The outer column of a vineyard sprayer hangs on a 40 mm square post and swings back when it is struck. This guard leads the post's foot, so that stones, banks and vineyard posts slide off before they reach the column. Datum is the front face of the post at its foot. A stay, 24 mm wide and 10 mm thick, reaches 155 mm forward at 20 mm above the foot and carries the guard. The lowest thing to protect is a rod end 21 mm below the foot. If the ground lifts it, the guard bears the column's weight, 350 N. Copper spray and scraping are normal; 80 are made a year.

Scraping would take off any coating, so it is bare 304 stainless: flat bar size, 30 by 10 mm, cut by laser and bent once.

The front leg starts 55 mm above the foot and passes the end of the stay, where it is welded. It then turns rearward through a quarter circle of 100 mm mean radius, and whatever it meets rides along the curve and finds no edge. Its underside lies 115 mm below the foot, well under the rod end. The tail runs back to 35 mm from the post.

Lifted at that tail, the bar bends with 350 N x 125 mm = 44 N m. On 500 mm³ that is 88 MPa, less than half of what 304 yields at, which leaves a factor of two for bumps. Both ends are rounded to 13 mm so that they don't hook shoots or wires.

The model, in build123d:

```python
"""Skid. x forward from the hanger, y up from its foot."""

import math
from build123d import *

Z = Vector(0, 0, 1)
SKID, SKID_R, SKID_STAY, SKID_TOP, SKID_LOW = (30, 10), 100, 155, 55, -110


def sin(angle):
    return math.sin(math.radians(angle))


def cos(angle):
    return math.cos(math.radians(angle))


def outline(corners):
    """The face inside corners (x, y) or (x, y, radius)."""
    arcs = []
    for k, corner in enumerate(corners):
        before, here, after = (Vector(*p[:2]) for p in (corners[k - 1], corner, corners[(k + 1) % len(corners)]))
        radius = corner[2] if len(corner) > 2 else 0
        u, v = (before - here).normalized(), (after - here).normalized()
        half = u.get_angle(v) / 2
        leg = radius * cos(half) / sin(half)
        arcs.append((here + u * leg, here + (u + v).normalized() * (radius / sin(half) - radius), here + v * leg))
    edges = []
    for (start, middle, end), following in zip(arcs, arcs[1:] + arcs[:1]):
        if (end - start).length > 1e-6:
            edges.append(Edge.make_three_point_arc(start, middle, end))
        if (following[0] - end).length > 1e-6:
            edges.append(Edge.make_line(end, following[0]))
    face = Face(Wire(edges))
    return face if face.normal_at().Z > 0 else -face


def folded(line, thickness, radius):
    """The section of a sheet whose middle follows line, bent to that inside radius, or to a corner's own (x, y, radius)."""
    points, left, right = [Vector(*p[:2]) for p in line], [], []
    ways = [(b - a).normalized() for a, b in zip(points, points[1:])]
    for k, point in enumerate(points):
        before, after = ways[max(k - 1, 0)], ways[min(k, len(ways) - 1)]
        normal = Z.cross(before + after).normalized()
        shift, turn = normal * (thickness / 2 / normal.dot(Z.cross(after))), before.cross(after).Z
        inside = line[k][2] if len(line[k]) > 2 else radius
        radii = (0, 0) if abs(turn) < 1e-9 else (inside, inside + thickness)[::1 if turn > 0 else -1]
        left.append(((point + shift).X, (point + shift).Y, radii[0]))
        right.append(((point - shift).X, (point - shift).Y, radii[1]))
    return outline(right + left[::-1])


with BuildPart() as piece:
    with BuildSketch():
        x = SKID_STAY + SKID[1] / 2
        add(folded([(x, SKID_TOP), (x, SKID_LOW), (x - SKID_R - 25, SKID_LOW)], SKID[1], SKID_R - SKID[1] / 2))
    extrude(amount=SKID[0] / 2, both=True)
    ends = [piece.faces().sort_by(Axis.Y)[-1], piece.faces().sort_by(Axis.X)[0]]
    fillet([edge for end in ends for edge in end.edges().sort_by(SortBy.LENGTH)[:2]], SKID[0] / 2 - 2)

result = piece.part
```
